Where the foot's adjusting bar is screwed to the shin shell of a load-carrying exoskeleton, the shell's 1.5 mm aluminium is too weak alone, and this piece reinforces it from inside. Heights are from the lowest screw. Three M5 screws stand at 0, 20 and 80 mm on the centre line, and the shell ends 9.5 mm below the lowest. Its inner face is flat for 28 mm across, then bends back on either side at 26.5 mm radius, tightening toward the bottom. The bar, 28 mm wide, clamps on top. A hard step puts 57 N m on the screws, and the lowest pulls with an estimated 870 N. It gets wet and muddy. Quantity: 400 a year.

Bonded to the shell, 2 mm of sheet makes 3.5 mm in all, which resists bending (3.5 / 1.5)² = 5.4 times as well as the shell alone. I use 6061, like the shell, pressed to the shell's inner face so that the bond has full contact, then trimmed, pierced and aged.

The lowest screw pulls hardest, so the plate is widest there. At 52 mm it runs past the flat and onto both bends, and leads the pull out into the flanks. Higher up it narrows to 26 mm, within the bar's width, which saves weight. It reaches 9 mm beyond the end screws. The three 5.5 mm holes also locate it while the bond cures.

The model, in build123d:

```python
"""Shin doubler. Here z runs up from the knee axis, so the lowest screw is at z = -275; the shin's front faces -y."""

import functools
import math
from build123d import *

SHIN = 463
FORK_DROP = 148                              # ankle roll axis above the ankle pivots
ROLL_Z = FORK_DROP - SHIN
SHEET = 1.5
CLEAR = {4: 4.5, 5: 5.5, 8: 9}               # clearance holes
SHIN_KNEE, SHIN_WAIST, SHIN_ANKLE = (-84, 8, 58, 0), (-58, 14, 28, 25), (-58, 14, 16, 25)
SHIN_CALF = (SHIN_WAIST[0] - 13, SHIN_WAIST[1] - 13 * math.tan(math.radians(SHIN_WAIST[3])), *SHIN_WAIST[2:])     # same flanks, fuller nose
SHIN_ROWS = [(-335, *SHIN_ANKLE), (-315, *SHIN_ANKLE), (-260, *SHIN_WAIST), (-180, *SHIN_WAIST), (-136, *SHIN_CALF), (-60, *SHIN_KNEE), (-30, -88, 8, 58, 0), (28, -76, 8, 58, 0)]
FORM_BACK = 46                               # how far back the press forms reach
ADJUSTER_SCREWS = (40, 60, 120)              # above the roll axis
DOUBLER_T, DOUBLER = 2, [(26, -284, 3), (26, -262, 10), (13, -240, 20), (13, -186, 4)]
DOUBLER_ROWS = tuple(SHIN_ROWS[:4])


def polar(r, degrees):
    return r * math.cos(math.radians(degrees)), r * math.sin(math.radians(degrees))


def both_sides(half):
    """A whole outline from the corners of its half at +x."""
    return half + [(-x, *rest) for x, *rest in reversed(half)]


def flipped(points):
    return [(-x, y) for x, y in points]


def outline(corners):
    """A face from corners (x, y, radius)."""
    edges, ends = [], []
    for k, (x, y, r) in enumerate(corners):
        p = Vector(x, y)
        a, b = ((Vector(*corners[(k + i) % len(corners)][:2]) - p).normalized() for i in (-1, 1))
        half = math.radians(a.get_angle(b)) / 2
        ends.append((p + a * (r / math.tan(half)), p + b * (r / math.tan(half))))
        if r:
            edges.append(Edge.make_three_point_arc(ends[-1][0], p + (a + b).normalized() * (r / math.sin(half) - r), ends[-1][1]))
    edges += [Edge.make_line(p[1], q[0]) for p, q in zip(ends, ends[1:] + ends[:1])]
    face = Face(Wire(edges))
    return face if face.normal_at().Z > 0 else -face


def holes(d, spots):
    """Cuts round holes out of the sketch that is being drawn."""
    add([Face(Wire.make_circle(d / 2)).moved(Pos(*p)) for p in spots], mode=Mode.SUBTRACT)


def on_flank(section, y, out=0):
    """The point of a shell's flank at y, moved outward from its outer face."""
    front, crown, r, flare = section
    nx, ny = polar(1, -flare)
    return crown + r * nx + (y - front - r - r * ny) * math.tan(math.radians(flare)) + out * nx, y + out * ny


def on_nose(section, degrees, out=0):
    """The point of a shell's nose so many degrees round from the crown, toward +x or -x."""
    front, crown, r, _ = section
    x, y = polar(r + out, degrees - 90)
    return math.copysign(crown, degrees) + x, front + r + y


@functools.cache
def form(rows, wall=0, inner_rows=None):
    """The solid that a shell is pressed over (with wall) or into: flat crown, round nose and straight flanks, blended from row to row.
    The side toward -x has its own rows, if it differs."""
    def net(front, back, r, flare):
        """Control points of half a section, and the weight of its nose; back is the half width at the rear."""
        section = (front + wall, back - on_flank((front, 0, r, flare), FORM_BACK)[0], r - wall, flare)
        half, y = math.radians(90 - flare) / 2, FORM_BACK + wall
        return [(section[1], section[0]), (section[1] + section[2] * math.tan(half), section[0]), on_nose(section, 90 - flare), on_flank(section, y)], math.cos(half)

    def nets(side):
        """Four half sections for each stretch between two rows."""
        sizes = [(row[1], round(on_flank(row[1:], FORM_BACK)[0], 6), *row[3:]) for row in side]
        rates = [[(v - u) / (z1 - z0) for u, v in zip(a, b)] for a, b, z0, z1 in zip(sizes, sizes[1:], zs, zs[1:])]
        slopes = [rates[0], *([2 * p * q / (p + q) if p * q > 1e-12 else 0 for p, q in zip(a, b)] for a, b in zip(rates, rates[1:])), rates[-1]]
        return [[net(*(v + way * (z1 - z0) / 3 * s for v, s in zip(sizes[i], slopes[i]))) for i, way in ((k, 0), (k, 1), (k + 1, -1), (k + 1, 0))]
                for k, (z0, z1) in enumerate(zip(zs, zs[1:]))]

    zs, faces, rims = [row[0] for row in rows], [], []
    for z0, z1, outer, inner in zip(zs, zs[1:], nets(rows), nets(inner_rows or rows)):
        rings = [[Vector(*p, z0 + i * (z1 - z0) / 3) for p in a + flipped(b[::-1])] for i, ((a, _), (b, _)) in enumerate(zip(outer, inner))]
        for span, nose in (((7, 0), None), ((0, 1, 2), outer), ((2, 3), None), ((3, 4), None), ((4, 5), None), ((5, 6, 7), inner)):
            faces.append(Face.make_bezier_surface([[ring[i] for i in span] for ring in rings], nose and [[1, w, 1] for _, w in nose]))
    for z in (zs[0], zs[-1]):
        rims.append(Face(Wire([e for f in faces for e in f.edges() if abs(e.center().Z - z) < 1e-6])))
    solid = Solid(Shell(faces + rims)).fix()
    return solid if solid.volume > 0 else Solid(solid.wrapped.Reversed())


def doubler_forms():
    return form(DOUBLER_ROWS, SHEET), form(DOUBLER_ROWS, SHEET + DOUBLER_T)


outer, inner = doubler_forms()
with BuildPart() as part:
    with BuildSketch(Plane.XZ):
        add(outline(both_sides(DOUBLER)))
        holes(CLEAR[5], [(0, ROLL_Z + z) for z in ADJUSTER_SCREWS])
    extrude(amount=150)
    add(outer, mode=Mode.INTERSECT)
    add(inner, mode=Mode.SUBTRACT)

result = part.part
```
